- Holds the lines behind a robot's connector panel, so that the twist from the arm, which turns on the fixed base, never reaches the contacts.
- It stands on two M4 spacers, 30 behind the panel, at (0, ±20) from the panel's centre; y is up.
- Lines, as diameter at (x, y): 13 at (−44, −4); 10 at (−29, −24), (−44, 20) and (28, −10); 6 at (28, −29), (28, 28), (44, −16) and (0, 0); 5 at (−27, 26); 4 at (45, 14); 3 at (−45, −28).
- Each line must be gripped on its own. Contacts are fitted after the lines are threaded.
- It goes in with the panel, through a window 134 wide and 102 high about the same centre.
- Dry, closed box; 300 a year.

Eleven soft sheaths pass through this plate and most are pulled sideways thousands of times a day, so it should not cut them. Acetal is smooth and slippery, and a laser cuts the whole outline from 4 mm sheet with no tool to pay for.

Each line has a closed hole 0.6 mm larger than itself, which is possible because the contacts go on later. Above each hole is a 3.5 mm hole for a cable tie, with 2.4 mm of plate between the two. The tie does the gripping, so the hole can stay loose. It must be a 2.5 mm tie, which goes through its hole, round the line and back through the same hole to its head: two straps of 2.5 × 1.1 mm measure 3.3 mm across the corners. Beside the line there is no room for a strap.

The plate is 112 × 78. It sits 3 mm above the panel's centre, because the tie holes all lie on the upper side. In the window that leaves 11 mm at each side, 9 above and 15 below.

Two 4.5 mm holes take the screws into the spacers.

The part in FreeCAD (millimetres):

```python
"""Cable comb. Behind the sockets. Each cable is tied to it, so that the twist from the turning arm stays off the contacts"""

import math
import FreeCAD as App
import Part
from FreeCAD import Vector

CLEARANCE = {3: 3.4, 4: 4.5, 5: 5.5, 6: 6.6, 8: 9.0, 10: 11.0, 12: 14.0, 16: 18.0}


def polar(r, degrees):
    return r * math.cos(math.radians(degrees)), r * math.sin(math.radians(degrees))


RISER_R, POWER, SIGNAL, AIR = 14.5, 0, 1, 2
RISERS = {"motor trunk": (13, polar(RISER_R, 0), POWER, (-8, -4)), "swing motor": (10, polar(RISER_R, 60), POWER, (7, -24)), "shoulder motor": (10, polar(RISER_R, -56), POWER, (-8, 20)),
          "shoulder brake": (5, polar(RISER_R, -92), POWER, (9, 26)), "encoder trunk": (10, (0, 0), SIGNAL, (-8, -10)), "swing encoder": (6, polar(RISER_R, 104), SIGNAL, (-8, -29)),
          "shoulder encoder": (6, polar(RISER_R, -117), SIGNAL, (-8, 28)), "tool signals": (6, polar(RISER_R, 142), SIGNAL, (8, -16)), "tool air": (6, polar(RISER_R, -142), AIR, (0, 0))}
BATTERY_LEAD, EARTH_LEAD = (4, SIGNAL, (9, 14)), (3, POWER, (-9, -28))  # diameter, socket and place on it
HAN_X = 36
SOCKET_X = (-HAN_X, HAN_X, 0)  # power, signals, air
COMB = (112, 78, 4)
COMB_Y = 3
COMB_AT = [(0, -20), (0, 20)]
TIE_HOLE = 3.5
TIE_GAP = 4.5

comb = Part.makeBox(*COMB, Vector(-COMB[0] / 2, COMB_Y - COMB[1] / 2, 0))
comb = comb.makeFillet(5, [e for e in comb.Edges if abs(e.Length - COMB[2]) < 1e-6])

holes = [Part.makeCylinder(CLEARANCE[4] / 2, COMB[2] + 2, Vector(x, y, -1)) for x, y in COMB_AT]
for d, *_, socket, (x, y) in (*RISERS.values(), BATTERY_LEAD, EARTH_LEAD):
    at = Vector(SOCKET_X[socket] + x, y, -1)
    holes.append(Part.makeCylinder(d / 2 + 0.3, COMB[2] + 2, at))
    holes.append(Part.makeCylinder(TIE_HOLE / 2, COMB[2] + 2, at + Vector(0, d / 2 + TIE_GAP, 0)))
comb = comb.cut(holes)

result = comb
Part.show(result)
```
